This seal keeps unfiltered water inside the debris basket of a pool robot. It is also the spring that keeps the lid's latch tight.

- Groove in the basket's rim: 3.7 mm wide at its mouth, 3.3 mm deep, sides at 1° draft. Datum: its floor, z = 0.
- Path: the groove's middle runs 3 mm inside a rim of 232 × 90 mm. The rim has corner radii of 13 mm in front and 12 mm behind, and its rear side bows out by 2.3 mm in the middle.
- Lid: a skirt 1.3 mm wide comes down on the groove's middle and stops at z 3.7.
- Wanted push on the shut lid: about 40 N over the whole loop.
- The basket is lifted out and rinsed after each run; the seal must stay in it.
- Chlorinated or salted water.
- Quantity: 20,000 a year.

About 600 mm of seal may push with only 40 N, or 0.07 N/mm. Solid rubber would be far too stiff, so I choose soft EPDM sponge, which also stands chlorine.

The height follows from the skirt's stop at z 3.7. A seal 5 mm high is squeezed by 1.3 mm, about a quarter. That leaves enough travel for lid and latch to vary without opening a gap. The push is an estimate until it is measured on a moulded loop.

It is expanded in a shut mould as an endless loop in the groove's own shape, bowed rear side included. There is no joint to leak, and the corners lie flat. The section is 4 mm wide at the top and narrows by 1° a side as the groove does. It is therefore about 0.24 mm wider than the groove at every depth, and that grip holds it in during rinsing without glue.

CAD program (OpenSCAD, mm):

```openscad
// Lid seal. Soft EPDM sponge, 0.24 wider than its groove in the basket's rim.
// The lid's skirt presses on it with about 40 N, and it is the spring of the latch.
// Built from its underside.

$fn = 96;

DRAFT = 1;  // degrees
BASKET_TOP = [112, 51, 133];
RIM_OUT = 4;
RIM_BULGE = 3;
SEAL_GROOVE = [1.15, 4.85];
SEAL_H = 5;
eps = 0.01;

// Points of one half (first value 0 or more), followed by their mirror images.
function both_sides(half) = [
    each half,
    for (k = [len(half) - 1 : -1 : 0])
        if (half[k][0] > 0) [-half[k][0], half[k][1], half[k][2]]
];

function unit(v) = v / norm(v);

function xy(corner) = [corner[0], corner[1]];

// Points of a convex, counterclockwise outline through corners [u, v, radius],
// its sides moved inward by inset.
function outline(corners, inset = 0) =
    let (n = len(corners), steps = $fn / 4)
    [
        for (k = [0 : n - 1])
            let (
                p = xy(corners[k]),
                a = unit(p - xy(corners[(k + n - 1) % n])),
                b = unit(xy(corners[(k + 1) % n]) - p),
                half = acos(a * b) / 2,
                r = corners[k][2] - inset,
                moved = p + [-a[1] - b[1], a[0] + b[0]] * inset / (1 + a * b),
                centre = moved + unit(b - a) * r / cos(half),
                from = atan2(a[1], a[0]) - 90
            )
            for (i = [0 : steps])
                let (t = from + 2 * half * i / steps)
                centre + r * [cos(t), sin(t)]
    ];

function taper(height, draft = DRAFT) = abs(height) * tan(draft);

// A prism over corners from height start down to end; it narrows toward end by the draft.
module slab(corners, start, end, draft = DRAFT, inset = 0) {
    first = outline(corners, inset);
    last = outline(corners, inset + taper(end - start, draft));
    n = len(first);
    polyhedron(
        points = [
            for (p = first) [p[0], p[1], start],
            for (p = last) [p[0], p[1], end]
        ],
        faces = [
            [for (k = [n - 1 : -1 : 0]) k],
            [for (k = [0 : n - 1]) n + k],
            for (k = [0 : n - 1])
                let (next = (k + 1) % n)
                each [[k, next, n + next], [k, n + next, n + k]]
        ],
        convexity = 2
    );
}

function basket_rim() =
    let (x = BASKET_TOP[0], front = BASKET_TOP[1], back = BASKET_TOP[2])
    both_sides([
        [x + RIM_OUT, front - RIM_OUT, 13],
        [x + RIM_OUT, back + RIM_OUT, 12],
        [0, back + RIM_OUT + RIM_BULGE, 2000]
    ]);

// A band that follows the basket's rim, between two insets from its edge;
// it narrows from start down to end by the draft.
module along_rim(outer, inner, start, end, draft = DRAFT) {
    difference() {
        slab(basket_rim(), start, end, draft, outer);
        slab(basket_rim(), start + eps, end - eps, -draft, inner + taper(eps, draft));
    }
}

along_rim(SEAL_GROOVE[0] - 0.15, SEAL_GROOVE[1] + 0.15, SEAL_H, 0);
```
